Sixty a year: the end piece of a small robot arm, to which users bolt their tools. The tool face is z = 0 and must follow ISO 9409-1-50-4-M6. That means a 63 mm outside, a 31.5 mm recess, four M6 on a 50 mm circle and a 6 mm pin hole.

Behind it is a sleeve of 54 mm bore that ends at z = -20. Six radial M3 screws come through the sleeve at z = -25, at 0, 60, 125, 180, 235 and 300 degrees.

A slip ring is screwed on from behind at z = -30, with three M2.5 on a 44 mm circle. Its capsule, 20 mm across, reaches forward to z = -21. From it, leads go to an M8 panel socket in the side at 0 degrees and out at 135 degrees to a camera, both at z = -13.5. A silicone bush, 5.2 mm across and 8 long, seals the camera's 1.4 mm lead in its hole. The camera's bracket takes two radial M3 at z = -9, at 72 and 108 degrees.

Loads are 3 kg at the face and 19 N m of twist. Expect spray.

Nearly every surface is round about one axis, so the flange is turned from 6061-T6 bar. The socket's seat is milled, and the holes are made in a jig. It stays bare, as 6061 stands up to spray.

The front follows the standard, with a recess 6.2 mm deep and M6 threads of 8 mm. Behind the recess a 3 mm web closes the flange. From there a 37 mm pocket opens to the rear for the slip ring's capsule and the bending leads. The ring around it is 13 mm thick, enough for the M6 threads and for radial holes from the side.

At the back a spigot, 0.04 mm under the sleeve's bore and 10 long, centres the flange. Its wall is 8.5 mm and takes M3 threads 6.2 deep. The full twist would load each of the six screws with 19/(6 × 0.027) = 117 N.

The camera's lead leaves through a 5 mm hole, which its bush shuts, and the socket gets an M8 × 1 thread with a 12 mm spot face. The four M6 holes end flat at 10 mm, with 8 mm of thread cut by a bottoming tap. With 9 mm of thread and a drill point, the one at 135 degrees would break 1.5 mm into the lead's hole and reach past the bush, so spray would get in whenever that screw was out or lacked sealant. The lead's hole, which the camera needs at 135 degrees, starts at 11 mm, so 1 mm of metal is left between the two, and the thread is still 1.3 times as long as the screw is thick.

The model, in OpenSCAD:

```openscad
// Tool flange.

$fn = 96;
eps = 0.01;

HAND = 164;
OUTPUT_Z = 8;
RADIAL_Z = 5;
SPIGOT_L = 10;
RADIAL_ANGLES = [0, 60, 125, 180, 235, 300];
SMALL_D = 54;
PALM_L = 112;
TOOL_BODY_L = 24;
TOOL_FLANGE_L = HAND - PALM_L - OUTPUT_Z - TOOL_BODY_L;
// ISO 9409-1-50-4-M6
ISO_D = 63;
ISO_RECESS = 31.5;
ISO_RECESS_L = 6.2;
ISO_PCD = 50;
ISO_PIN = 6;
SLIP_RING_PCD = 44;
SLIP_RING_Z = -TOOL_FLANGE_L - SPIGOT_L;
BRACKET_SCREW = [18, -9];  // angle from y, z
PITCH = [[2.5, 0.45], [3, 0.5], [4, 0.7], [5, 0.8], [6, 1], [8, 1.25]];

function circle_of(pcd, count, start = 0) =
    [for (k = [0 : count - 1]) pcd / 2 * [cos(start + 360 * k / count), sin(start + 360 * k / count)]];

// Places on a cylinder about z, whose z points outwards.
module radial(radius, z, angles) {
    for (a = angles)
        rotate([0, 0, a]) translate([radius, 0, z]) rotate([0, 90, 0]) children();
}

module level(z, points, down = false) {
    for (p = points)
        translate([p[0], p[1], z]) rotate([down ? 180 : 0, 0, 0]) children();
}

// A solid of revolution about z through corners [diameter, z].
module turned(points) {
    rotate_extrude() polygon([for (p = points) [p[0] / 2, p[1]]]);
}

// A plain hole that runs against z.
module hole(d, depth, above = eps) {
    translate([0, 0, -depth]) cylinder(d = d, h = depth + above);
}

// A blind hole that ends in the drill's point.
module drilled(d, depth, above = eps) {
    turned([[0, above], [0, -depth - 0.3 * d], [d, -depth], [d, above]]);
}

// A thread is drawn at its major diameter.
module tapped(m, deep, above = eps) {
    pitch = lookup(m, PITCH);
    drilled(m - pitch, deep + 2 * pitch, above);
    hole(m, deep, above);
}

// IEC 61076-2-104, M8
TOOL_PLUG_THREAD = 8;
TOOL_PLUG_SEAT = 12;

// z = 0 is the flange's face.
module tool_flange_profile() {
    back = -TOOL_FLANGE_L;
    d = SMALL_D - 0.04;
    turned([
        [0, -ISO_RECESS_L - 3], [37, -ISO_RECESS_L - 3], [37, back - SPIGOT_L],
        [d - 1, back - SPIGOT_L], [d, back - SPIGOT_L + 0.5], [d, back],
        [ISO_D, back], [ISO_D, -1], [ISO_D - 2, 0],
        [ISO_RECESS + 1.6, 0], [ISO_RECESS, -0.8], [ISO_RECESS, -ISO_RECESS_L], [0, -ISO_RECESS_L]
    ], $fn = 192);
}

ISO_SCREWS = circle_of(ISO_PCD, 4, 45);
SLIP_RING_SCREWS = circle_of(SLIP_RING_PCD, 3, 30);
BRACKET_SCREWS = [90 - BRACKET_SCREW[0], 90 + BRACKET_SCREW[0]];
TOOL_LEAD_Z = -13.5;
CAMERA_LEAD_ANGLE = 135;
CAMERA_LEAD_HOLE = 5;

difference() {
    tool_flange_profile();

    radial(SMALL_D / 2, -TOOL_FLANGE_L - RADIAL_Z, RADIAL_ANGLES) tapped(3, 6.2, 0.5);
    radial(ISO_D / 2, BRACKET_SCREW[1], BRACKET_SCREWS) tapped(3, 7.5, 0.5);
    level(SLIP_RING_Z, SLIP_RING_SCREWS, down = true) tapped(2.5, 4, 0.5);

    // thread and core; the flat end leaves 1 mm of metal before the camera lead's hole
    level(0, ISO_SCREWS) {
        hole(6, 8);
        hole(6 - lookup(6, PITCH), 10);
    }
    level(0, [[0, -ISO_PCD / 2]]) drilled(ISO_PIN + 0.01, 8);  // 6 H7

    radial(ISO_D / 2, TOOL_LEAD_Z, [CAMERA_LEAD_ANGLE]) hole(CAMERA_LEAD_HOLE, 14, 0.5);

    // tool socket
    radial(ISO_D / 2 - 0.7, TOOL_LEAD_Z, [0]) {
        hole(TOOL_PLUG_THREAD, 14);
        hole(TOOL_PLUG_SEAT, 0, 2);
    }
}
```
